A status light runs round the foot of a robot arm, and this part covers its lamps and spreads their light. 2,000 are needed a year.

Heights are in mm from the flat aluminium deck that it stands on, which is 178 across.

- A drum 145 across rises from the middle of the deck.
- A rubber band, 178 outside, closes the gap above; its underside is at 12.5.
- The lamp board lies between diameters 147 and 171. Its screw heads reach up to 5.
- The outside should run flush with deck and band.
- Hose water must not get in, either at the deck or at the drum.
- The metal and the cover warm by up to 40 K together.
- It carries no load except knocks from cartons.

It has to pass light evenly, take knocks and seal at two edges while it grows more than the metal under it. Opal polycarbonate does the first two, and injection moulding gives the ring in one shot.

The section is an upside-down L, with an outer wall and a roof, both 2.2 mm thick. The roof's underside is at 10.3, well above the screw heads. The outer wall leans in by 0.2 mm over its height, as draft.

Polycarbonate grows about 42 millionths per kelvin more than aluminium: 42e-6 × 89 × 40 = 0.15 mm on the radius. A hard glue line would have to resist that. So the ring stands on a land only 0.8 mm wide at its foot, and a short land at the bore centres it on the drum with 0.15 mm of play. Beside each land is a rebate for a bead of silicone 0.7 mm thick, which shears or stretches by about a fifth and stays tight.

The model, in FreeCAD:

```python
"""Light ring."""

from math import dist

import FreeCAD as App
import Part
from FreeCAD import Vector

SHOULDER_HEIGHT = 236.3
LARGE = dict(
    r=89,  # outer radius of the housing
    out=141.3,  # crossing of the axes to the output clamp
    band=17,  # width of the black band
    lip_d=145,  # lips of the clamp joint
)
BASE_TOP = 74
LIGHT_WALL = 2.2
LIGHT_LAND, SEALANT = 0.8, 0.7  # lands locate the ring at foot and bore; the beads of sealant beside them let it grow on the base
BASE_HEIGHT = SHOULDER_HEIGHT - LARGE["out"]


def corners(profile):
    """A closed profile of (r, z); a third number chamfers that corner."""
    out = []
    for k, p in enumerate(profile):
        if len(p) == 3:
            for q in (profile[k - 1], profile[(k + 1) % len(profile)]):
                share = p[2] / dist(p[:2], q[:2])
                out.append((p[0] + (q[0] - p[0]) * share, p[1] + (q[1] - p[1]) * share))
        else:
            out.append(p)
    return out


def section(profile):
    """The face of such a profile, to be revolved about z."""
    points = [Vector(r, 0, z) for r, z in corners(profile)]
    return Part.Face(Part.makePolygon(points + points[:1]))


def light_ring_profile(s=LARGE):
    top, bore = BASE_HEIGHT - s["band"] / 2 - BASE_TOP, s["lip_d"] / 2 + 0.15
    ceiling, groove, foot = top - LIGHT_WALL, s["lip_d"] / 2 + SEALANT, s["r"] - LIGHT_LAND
    return [(s["r"], 0), (s["r"] - 0.2, top), (groove + 0.1, top), (groove, ceiling + LIGHT_LAND), (bore + 0.05, ceiling + LIGHT_LAND), (bore, ceiling),
            (s["r"] - LIGHT_WALL - 0.2, ceiling, 0.6), (s["r"] - LIGHT_WALL, SEALANT), (foot - 0.05, SEALANT), (foot, 0)]


diffuser = section(light_ring_profile()).revolve(Vector(0, 0, 0), Vector(0, 0, 1), 360)

result = diffuser
Part.show(result)
```
